- One of two covers that close a robot's shoulder, between torso and upper arm. The pair splits at z = 0; this is the z-positive one.
- Measured from the shoulder centre: x forward (roll axis), y away from the body (pitch axis).
- Bracket inside: M3 threads facing +z at x = 18.5, z = 21, y = −37 and −49.
- Torso: a round rim, 114 mm across, ends at y = −68. The shoulder turns 270° against it.
- Arm: its covers run round the roll axis outside a radius of 45.5 mm, and flank this part at x = −22 and 34. They swing 175°. Two M4 screw heads of the arm's yaw drive swing with them, 44.3 mm from the roll axis at their nearest, at x = 26 to 33.
- Roll drive: 76 mm across, on the roll axis behind x = 15. Its six M4 screws, on a 22 mm circle, are driven from the front after this cover is on.
- Must take a fall on the shoulder.
- 400 a year.

Two motions cross here, so the cover combines two round bodies. A collar of 53 mm radius faces the torso, 1.5 mm from its rim. A band of 43 mm radius follows the roll axis, 2.5 mm inside the arm's covers and 1 mm from each flank. A short neck joins them.

The yaw drive's screw heads, which come nearer than the covers, set the band's radius. At 44 mm it would clear the covers by 1.5 mm but the heads by only 0.3 mm, which a moulding's tolerance can use up. At 43 mm it leaves 1.3 mm under the heads. I ask the other cover's designer for the same 43 mm: the heads pass that cover too, and the two bands meet at the split.

The band's inner radius of 40.5 mm leaves 2.5 mm round the roll drive. Its back is open for the drive, and its front is closed.

Falls and 400 pieces a year speak for a moulding: PC-ABS with 2.5 mm walls. The mould opens along z, and both screw wells point that way.

The driver needs a way to the M4 screws. Their heads reach about 31 mm across, so I put a 33 mm hole in the front. It is centred on the split, so each cover has only a half-round notch, open at its edge. The core forms it without a slide.

The part in build123d (millimetres):

```python
"""Shoulder cover A."""

import functools
import math
from types import SimpleNamespace
from build123d import *

SHOULDER_Y = 222
WALL = 2.5  # shells
SEAM = 0.5
DRAFT, PIN_DRAFT, SHUT_OFF = (math.tan(math.radians(angle)) for angle in (1, 0.6, 3))
X, Y, Z = Vector(1, 0, 0), Vector(0, 1, 0), Vector(0, 0, 1)


def facing(origin, normal, across=None):
    """A plane by its normal; its x is the link's x where that can be, else its y."""
    normal = Vector(normal)
    return Plane(origin, x_dir=across or (Y if abs(normal.X) > 0.9 else X - normal * normal.X), z_dir=normal)


def drum(plane, r, start, end, wall=0.0, bevels=((0, 0), (0, 0)), shut=(True, True), widest=None):
    """A joint's barrel along the plane's normal. A bevel is (along, inward), with rounded edges. With wall: the room inside. widest: from where it has draft."""
    r, start, end = r - wall, start + (wall if shut[0] else -0.2 * wall), end - (wall if shut[1] else -0.2 * wall)
    (a, b), (c, d) = [(max(u - 0.6 * wall, 0), max(v - 0.6 * wall, 0)) for u, v in bevels]
    first, last = (r if widest is None else r - DRAFT * abs(v - widest) for v in (start + a, end - c))
    ridge = [(r, widest)] * (widest is not None and start < widest < end)
    rim = [*([(r - b, start, a / 2), (first, start + a, a)] if a else [(first, start)]), *ridge, *([(last, end - c, c), (r - d, end, c / 2)] if c else [(last, end)])]
    return plane * Solid.revolve(Plane.XZ * outline((0, start), *rim, (0, end)), 360, Axis.Z)


def outline(*corners):
    """A face through corners (u, v); a third number rounds that corner."""
    spots, edges = [Vector(c[0], c[1]) for c in corners], []
    if sum(a.cross(b).Z for a, b in zip(spots, spots[1:] + spots[:1])) < 0:
        return outline(*corners[::-1])
    turns = []
    for k, (p, c) in enumerate(zip(spots, corners)):
        a, b = (spots[k - 1] - p).normalized(), (spots[(k + 1) % len(spots)] - p).normalized()
        half, r = math.acos(max(a.dot(b), -1)) / 2, sum(c[2:])
        turns.append([p + a * (r / math.tan(half)), p + (a + b).normalized() * (r / math.sin(half) - r), p + b * (r / math.tan(half))] if r else [p])
    for here, there in zip(turns, turns[1:] + turns[:1]):
        edges += [Edge.make_three_point_arc(*here)] if len(here) > 1 else []
        edges += [Edge.make_line(here[-1], there[0])] if (here[-1] - there[0]).length > 1e-6 else []
    return Face(Wire(edges))


def prism(axis, start, end, *corners):
    """An outline drawn out along an axis. Its corners are (y, z) along X, (x, z) along Y and (x, y) along Z."""
    plane = Plane.YZ if axis is X else Plane.XZ if axis is Y else Plane.XY
    return Solid.extrude(Pos(axis * start) * (plane * outline(*corners)), axis * (end - start))


def rod(origin, way, d, start, end):
    return Solid.make_cylinder(d / 2, end - start, facing(Vector(origin) + Vector(way) * start, way))


def cone(origin, way, d, start, end, draft=DRAFT):
    """A rod that is d across at its origin and widens along its way."""
    return Solid.make_cone(d / 2 + draft * start, d / 2 + draft * end, end - start, facing(Vector(origin) + Vector(way) * start, way))


def roof(origin, way, pull, start=0.0, draft=DRAFT):
    """All that lies past a plane that has draft to both sides of its origin."""
    return Plane(origin, pull, way) * prism(Y, -400, 400, (0, start), (400, start - 400 * draft), (400, 400), (-400, 400), (-400, start - 400 * draft))


def block(x0, x1, y0, y1, z0, z1):
    return Solid.make_box(x1 - x0, y1 - y0, z1 - z0, Plane((x0, y0, z0)))


def beyond(origin, way, start=0.0):
    """All that lies past a plane."""
    return facing(origin, Vector(way).normalized()) * block(-700, 700, -700, 700, start, 700)


def oblong(u0, u1, v0, v1, r=0):
    return outline((u0, v0, r), (u1, v0, r), (u1, v1, r), (u0, v1, r))


def spots(way, *points):
    return [facing(p, way) for p in points]


SHOULDER_R = 45
SHOULDER_BAND = (-21, 33)
SHOULDER_RIM, SHOULDER_BOSS = 154, 57


@functools.cache
def shoulder_skin(wall=0.0):
    rim, face, (back, front) = SHOULDER_RIM + 1.5 - SHOULDER_Y, -56, SHOULDER_BAND
    ends = lambda way, start, end: [roof(way * end, way, Z, -wall - 0.1), *[roof(way * start, -way, Z, -0.1)] * (not wall)]
    collar = drum(facing((0, 0, 0), Y), SHOULDER_BOSS - 4, rim, face, wall, ((0, 0), (6, 12)), (False, True)).cut(*ends(Y, rim, face))
    band = drum(facing((0, 0, 0), X), SHOULDER_R - 2, back, front, wall, ((0, 0), (3, 3)), (False, True)).cut(*ends(X, back, front))  # clears the yaw drive's screw heads
    sides = [(x - k * (1 + wall + 0.5 * abs(z)), k * z * (27 - wall), (6 - wall) * abs(z)) for x, k in ((front, 1), (back, -1)) for z in (-1, 0, 1)]
    return collar.fuse(band, prism(Y, face - 2 - wall, -20, *sides))


ARM_ROLL_FACE = 15
SHIN_WEB = 13
BRACKET_HALF = 21
SHIN_POSTS = spots(-Y, *[(x, -SHIN_WEB, z) for x, z in ((24, -112), (0, -345), (-39, -200))])
CALF_WELL = SHIN_POSTS[-1]  # of a shin shell, not of this cover: a rib braces it there, in place of gussets
SHOULDER_POSTS = [facing((ARM_ROLL_FACE + 3.5, y, z * BRACKET_HALF), Z * z) for z in (1, -1) for y in (-37, -49)]
POST_FLOOR = 2
REACH = 100


def cut_away(*solids):
    for solid in solids:
        add(solid, mode=Mode.SUBTRACT)


def part_of(shell, *regions, less=()):
    with BuildPart() as piece:
        add(shell)
        for region in regions:
            add(region, mode=Mode.INTERSECT)
        cut_away(*less)
    return piece.part


BOSS = 8.4
GUSSET, GUSSET_SLOPE = 1, 0.6


def gussets(post):
    """Two crossed webs that brace a boss or a well against the wall."""
    ends = [(high, BOSS - 1 + 2 * GUSSET_SLOPE * (high - 2), GUSSET + 2 * PIN_DRAFT * (high - 2)) for high in (2, 48)]
    return [Solid.make_loft([(post.offset(high) * oblong(-long / 2, long / 2, -thick / 2, thick / 2).rotate(Axis.Z, turn)).outer_wire() for high, long, thick in ends], ruled=True) for turn in (0, 90)]


def moulding(skin, parting, side, wells=(), bosses=(), outside=(), inside=(), head=(6.5, 3.4, POST_FLOOR), ribs=()):
    """wells take screws from outside, bosses take them from inside; in a shell with ribs both have gussets. The cavity's steel forms what is cut `outside`, the core's what is cut `inside`."""
    plane, (wide, hole, floor) = facing(parting.origin, parting.z_dir * side).offset(SEAM / 2), head
    wells = [p for p in wells if p.z_dir.dot(plane.z_dir) > 0.9]
    pins = [cone(p.origin, p.z_dir, wide, floor, REACH, PIN_DRAFT).fuse(rod(p.origin, p.z_dir, hole, -0.5, floor)) for p in wells]
    stand = lambda p, d, high: cone(p.origin, p.z_dir, d, 0, high, PIN_DRAFT).fuse(*gussets(p)) if ribs and p is not CALF_WELL else cone(p.origin, p.z_dir, d, 0, high, PIN_DRAFT)
    posts = [stand(p, wide + 3.6, REACH) for p in wells] + [stand(p, BOSS, 50).cut(cone(p.origin, p.z_dir, 3.6, 0, 50, -PIN_DRAFT)) for p in bosses]
    ribs = [rib.cut(*[rod(p.origin, p.z_dir, BOSS - 2, 0, 50) for p in bosses]) for rib in ribs] if bosses else ribs
    return SimpleNamespace(parting=plane, form=part_of(skin(), beyond(plane.origin, plane.z_dir), less=[*outside, *pins]), rooms=[skin(WALL).cut(*posts, *ribs), *inside], lips=[])


def shoulder_shell(side):
    """Through the hole in its front the driver reaches the roll drive's screws."""
    return moulding(shoulder_skin, Plane.XY, side, SHOULDER_POSTS, inside=[rod(X * SHOULDER_BAND[1], X, 33, -WALL - 1, 1)])


shell = shoulder_shell(1)

with BuildPart() as piece:
    add(shell.form)
    cut_away(*shell.rooms)
    for lip in shell.lips:
        add(lip)

result = piece.part
```
